A toy robot's light block should glow all round. Two colour lamps on a board inside shine toward the base, and this shell is the part that lights up.

- Datum: the block's underside, z up.
- Below, a base ends at z 6.2, 31.8 mm square, with a locating lip 28.4 mm square and 2 mm high.
- Above, a cap starts at z 32.0, 31.35 mm square. Its ribs reach 2 mm down inside the shell.
- The board, 27.6 mm square, lies from z 28.0 to 29.6 and goes in from above.
- One central screw pulls cap and base together.
- A lead leaves through the middle of one side at z 6.2, in a 4.5 mm square strain relief with wings 7.5 mm wide on both faces of the wall.
- The block gets dropped on hard floors.
- Yearly need: 20,000.

The shell has to pass light, hide the lamps and survive drops. Milky polycarbonate does all three; milky polystyrene would glow as well but crack sooner.

The shape is a plain square tube, 25.8 mm high with 1.5 mm walls, with no ribs of its own to throw shadows. It is moulded on a core and narrows upward by half a degree a side, from 31.8 to 31.35 mm, where it meets the cap flush. The inside narrows alike, and at the board's height still leaves 0.4 mm on each side.

It has no screws or catches of its own. Base and cap locate it from inside, and the central screw clamps it between them.

The only opening in its walls is the lead's notch in the lower edge, 4.5 mm high. Its sides lean 4 degrees so that the mould can shut there without a slide, and the strain relief's wings cover the wider foot.

The part in CadQuery (millimetres):

```python
"""Light diffuser."""

from math import radians, tan
import cadquery as cq

PITCH = 16.0  # large-format brick standard: stud pitch
CELL = 2 * PITCH
GAP = 0.1  # each side of a brick stands this far inside its cell
WALL = 1.5
DRAFT = 0.5  # degrees
CORNER = 0.6
POCKET_CORNER = 1.0
SHUT_OFF = 4  # degrees by which a notch's sides lean, where the mould's halves shut on each other
SIDE = CELL - 2 * GAP
SKIRT = 6.2  # height of a block's stud-taking underside, floor included
NOTCH = 4.5
LIGHT_SEAM = 32.0


def lean(height, draft=DRAFT):
    return abs(height) * tan(radians(draft))


def pad(side, z0, z1, radius):
    """A square boss or pocket that narrows from z0 toward z1."""
    profile = cq.Sketch().rect(side, side).vertices().fillet(radius)
    return cq.Workplane("XY", origin=(0, 0, z0)).placeSketch(profile).extrude(z1 - z0, taper=DRAFT)


def cable_notch():
    """The strain relief's wings cover it on both faces."""
    return (
        cq.Workplane("XY", origin=(-SIDE / 2, 0, SKIRT))
        .rect(8, NOTCH + 2 * lean(NOTCH, SHUT_OFF))
        .extrude(NOTCH, taper=SHUT_OFF)
    )


top = LIGHT_SEAM

result = (
    pad(SIDE, SKIRT, top, CORNER)
    .cut(pad(SIDE - 2 * WALL, SKIRT, top, POCKET_CORNER))
    .cut(cable_notch())
)
```
